Design the shaft of a gearless motor that turns at up to 2,500 rpm. It carries the magnet rotor between two bearings. All positions are measured from the motor's mounting face, with rearward positive.

- Output: plain, 8 mm, for a clamp coupling; its end is at -21.5 mm.
- Rear: 8 mm for an encoder, ending at 65.5 mm.
- Bearings: 8 x 22 x 7 mm, from 2 to 9 mm and from 44 to 51 mm. Their inner rings are 12.1 mm outside and need a stop on the rotor's side.
- Rotor ring: 42.3 mm bore, from 10.22 to 43.08 mm, slid on from the rear and bonded; it needs a stop in front.
- Loads: 4.4 N m peak, with 50 N across the output end.
- The rotor runs 0.5 mm from the stator.
- Dry indoor air, no paint or oil on the shaft.
- 400 pieces a year.

Run-out matters most here, so shaft and hub are one piece. A separate hub on an 8 mm rod would add a joint that carries the torque and can tilt the rotor. I turn it from stainless 303, which cuts freely and needs no coating, then grind journals and hub in one set-up.

At the front bearing the 50 N acts on a 27 mm lever: 27 MPa of bending in the 8 mm section, plus 44 MPa of torsion at the peak. Together that is 80 MPa, against a yield of about 210 MPa.

The hub is 42.275 mm, which leaves 0.0125 mm a side for retaining compound. A 44 mm collar stops the rotor ring. The bearing shoulders are 11.5 mm, below the inner rings' 12.1 mm, so they can't touch the shields. Only the journals carry the press fit; the ends are slightly smaller and let the bearings pass.

The model, in FreeCAD:

```python
"""Solid shaft."""

import math

import FreeCAD as App
import Part
from FreeCAD import Vector

STACK_L = 26.3
OVERHANG = 3.28  # at each end of the stack
ROTOR_L = STACK_L + 2 * OVERHANG
YOKE_BORE = 42.3
HUB_D = YOKE_BORE - 0.025  # room for retaining compound
COLLAR_D = 44  # the yoke stops against it
LEAD_IN = 0.5
STACK_SUNK = 2.5  # the stack's rear face below the cup's rim
BEARING_W = 7
JOURNAL_FIT = 0.005  # k5, which leaves the bearings some of their C3 clearance when warm

cup_l = 42.3
shaft_d, shaft_out, shaft_edge = 8, 21.5, 0.6
front_bearing = 2  # bearing 608
shoulder_d, collar_at = 11.5, 9.5
shaft_end = 65.5  # the rear stub takes the user's encoder
rear_bearing = 44

stack_rear = cup_l - STACK_SUNK
stack_front = stack_rear - STACK_L
rotor_front = stack_front - OVERHANG
rotor_rear = rotor_front + ROTOR_L


def chamfered(corners):
    """The points (r, z) of a turned outline; a corner given as (r, z, size) is chamfered."""
    points = []
    for k, (r, z, *size) in enumerate(corners):
        if not size:
            points.append((r, z))
            continue
        for toward in (corners[k - 1], corners[(k + 1) % len(corners)]):
            share = size[0] / math.dist((r, z), toward[:2])
            points.append((r + (toward[0] - r) * share, z + (toward[1] - z) * share))
    return points


def section(corners):
    """The face that is revolved about z."""
    points = [Vector(r, 0, z) for r, z in chamfered(corners)]
    return Part.Face(Part.makePolygon(points + points[:1]))


def solid_shaft_front():
    """From the output end to the collar."""
    shoulder = front_bearing + BEARING_W
    return [(shaft_d / 2, -shaft_out, shaft_edge), (shaft_d / 2, shoulder), (shoulder_d / 2, shoulder), (shoulder_d / 2, collar_at), (COLLAR_D / 2, collar_at)]


def solid_shaft_rear():
    """From the collar to the rear end."""
    hub = [(COLLAR_D / 2, rotor_front), (HUB_D / 2, rotor_front), (HUB_D / 2, rotor_rear, LEAD_IN)]
    return [*hub, (shoulder_d / 2, rotor_rear), (shoulder_d / 2, rear_bearing), (shaft_d / 2, rear_bearing), (shaft_d / 2, shaft_end, shaft_edge)]


outline = section([(0, -shaft_out), *solid_shaft_front(), *solid_shaft_rear(), (0, shaft_end)])
shaft = outline.revolve(Vector(0, 0, 0), Vector(0, 0, 1), 360)

# The shaft is tight in its bearings; its ends are h6, and let them pass.
for low in (front_bearing, rear_bearing):
    journal = Part.makeCylinder((shaft_d + JOURNAL_FIT) / 2, BEARING_W, Vector(0, 0, low))
    shaft = shaft.fuse(journal)

result = shaft.removeSplitter()
Part.show(result)
```
